A gripper's jaws turn between two side pieces, 19 mm apart. This is the rear one, on which the head is stacked. Heights are from its foot, x from the centre, depths from its inner face.

- Foot: stands on a cylinder 45 mm square; M5 screws enter 9.7 mm at x = ±17, depth 7.5.
- Jaw pivots: 5.99 mm dowels at x = ±14, height 57, ending at depth 6.5. They must stay in this piece. Each loads it with about 450 N, or 900 N if one jaw takes the whole push.
- Thrust flanges on the jaws, 12 mm across, reach 0.35 mm past the inner face.
- A sliding shoe, 20.8 x 34 x 4.5 mm with R5 corners, lies flush with the inner face and sweeps heights 6 to 50. Side load 500 N.
- A 6.9 mm spacer and M4 screw at x = 0, height 57.
- Back, at depth 13: a plate with M5 screws at x = ±16, heights 17 and 50, and 3 mm dowels at height 33.5.
- 600 a year.

Nearly every feature here is a hole or a pocket with a place to keep, so I mill it from one block of 6061-T6, 44 x 65 x 13 mm, and anodise it.

The pivot holes are blind and reamed to 5.97 mm, so the dowels are a press fit and stand up by themselves while the jaws are stacked. Over 6 mm of depth, 900 N presses on the aluminium with a mean of 25 MPa.

Round each pivot a recess of 13 mm, 0.5 mm deep, gives the thrust flange 0.15 mm of play.

The shoe's track is 21 mm wide, 51 mm long and 5 mm deep. That leaves 0.2 mm of side play and 1 mm beyond the shoe's last position. Its foot flares by 1 mm a side, so the shoe finds its way in.

The spacer sits 1.5 mm deep. The outer edges are rounded to R3 and the top corners to R9, except at the foot, which needs its full face on the cylinder.

The part in build123d (millimetres):

```python
"""Rear cheek. It holds the pivots, on which the head is stacked."""

from build123d import *

PITCH = {3: 0.5, 4: 0.7, 5: 0.8, 8: 1.25}
TAP_DRILL = {3: 2.5, 4: 3.3, 5: 4.2, 8: 6.8}
LEAD_IN = 0.3
RUN_OUT = 2  # pitches drilled past a blind thread
PRESS = 0.02  # a dowel's hole is reamed so much under
REAM_STOCK, REAM_SHORT = 0.2, 0.5  # the drill under a reamer is so much smaller, and goes so much deeper
BARREL_W = 45
BOLT_PITCH = 34
FRAME_W = 44
DOWEL_D = 3
DOWEL_L = 10
HEAD_L, HEAD_R, CHEEK_T, CHEEK_EDGE_R = 65, 9, 13, 3
PIVOT_X, PIVOT_AT, PIVOT_D = 14, 57, 6
PIVOT_L = 32
PIVOT_PIN_D = PIVOT_D - 0.01  # g6, so that the jaw turns on it
THRUST_D, THRUST_SUNK = 13, 0.5  # where the jaw's thrust flange runs on the cheek
TRACK_W, TRACK_L, TRACK_R, TRACK_DEPTH, TRACK_LEAD = 21, 51, 6, 5, 1  # for the sliding shoe
SPACER_D = 7
SPACER_SUNK = 1.5
STACK_THREAD_L = 11
CARRIER_SCREWS, CARRIER_SCREWS_AT = (32, 33), 33.5
CARRIER_DOWEL_OUT = 3
SLOT_W = BARREL_W - 2 * CHEEK_T


def pair(span, y=0):
    return [(-span / 2, y), (span / 2, y)]


def grid(span_x, span_y, y=0):
    return pair(span_x, y - span_y / 2) + pair(span_x, y + span_y / 2)


CARRIER_HOLES = grid(*CARRIER_SCREWS, CARRIER_SCREWS_AT)
CARRIER_DOWELS = pair(CARRIER_SCREWS[0], CARRIER_SCREWS_AT)
PIVOTS = pair(2 * PIVOT_X, PIVOT_AT)
PIVOT_DEPTH = (PIVOT_L - SLOT_W) / 2
FROM_TOP = (Align.CENTER, Align.CENTER, Align.MAX)
FROM_EDGE = (Align.CENTER, Align.MIN)


def top(z):
    return Plane.XY.offset(z)


def underside(z=0):
    """A face that looks down."""
    return Plane((0, 0, z), x_dir=(-1, 0, 0), z_dir=(0, 0, -1))


def foot(z):
    """The edge y = 0 of a plate, at a height in its thickness."""
    return Plane.XZ.shift_origin((0, 0, z))


def chamfered_hole(d, depth=None):
    Hole(d / 2, depth)
    Cone(d / 2, d / 2 + LEAD_IN, LEAD_IN, align=FROM_TOP, mode=Mode.SUBTRACT)


def tapped_hole(size, depth=None):
    chamfered_hole(size, depth)
    if depth:
        Hole(TAP_DRILL[size] / 2, depth + RUN_OUT * PITCH[size])


def reamed_hole(d, depth):
    chamfered_hole(d, depth)
    Hole(round(d - REAM_STOCK, 1) / 2, depth + REAM_SHORT)


def cheek_outline():
    with BuildSketch() as outline:
        Rectangle(FRAME_W, HEAD_L, align=FROM_EDGE)
        fillet(outline.vertices().group_by(Axis.Y)[-1], HEAD_R)
    return outline.sketch


def cheek_blank():
    """What both cheeks share. Z = 0 faces the jaws, Y = 0 stands on the grip cylinder."""
    with BuildPart() as cheek:
        extrude(cheek_outline(), amount=CHEEK_T)
        fillet(cheek.edges().group_by(Axis.Z)[-1].sort_by(Axis.Y)[1:], CHEEK_EDGE_R)
        with Locations(foot((BOLT_PITCH - SLOT_W) / 2)), Locations(pair(BOLT_PITCH)):
            tapped_hole(5, STACK_THREAD_L)
        with Locations(underside()):
            with Locations((0, PIVOT_AT)):
                chamfered_hole(SPACER_D, SPACER_SUNK)
            with Locations(PIVOTS):
                Hole(THRUST_D / 2, THRUST_SUNK)
        with BuildSketch() as track:  # the shoe's track, flared at the foot
            Rectangle(TRACK_W, TRACK_L, align=FROM_EDGE)
            fillet(track.vertices().group_by(Axis.Y)[-1], TRACK_R)
            Trapezoid(TRACK_W + 2 * TRACK_LEAD, TRACK_LEAD, 45, align=FROM_EDGE)
        extrude(amount=TRACK_DEPTH, mode=Mode.SUBTRACT)
    return cheek.part


with BuildPart() as cheek:
    add(cheek_blank())
    with Locations(underside(THRUST_SUNK)), Locations(PIVOTS):
        reamed_hole(PIVOT_PIN_D - PRESS, PIVOT_DEPTH - THRUST_SUNK)
    with Locations(top(CHEEK_T)):
        with Locations(CARRIER_DOWELS):
            reamed_hole(DOWEL_D - PRESS, DOWEL_L - CARRIER_DOWEL_OUT)
        with Locations(CARRIER_HOLES):
            tapped_hole(5)
        with Locations((0, PIVOT_AT)):
            tapped_hole(4)

result = cheek.part
```
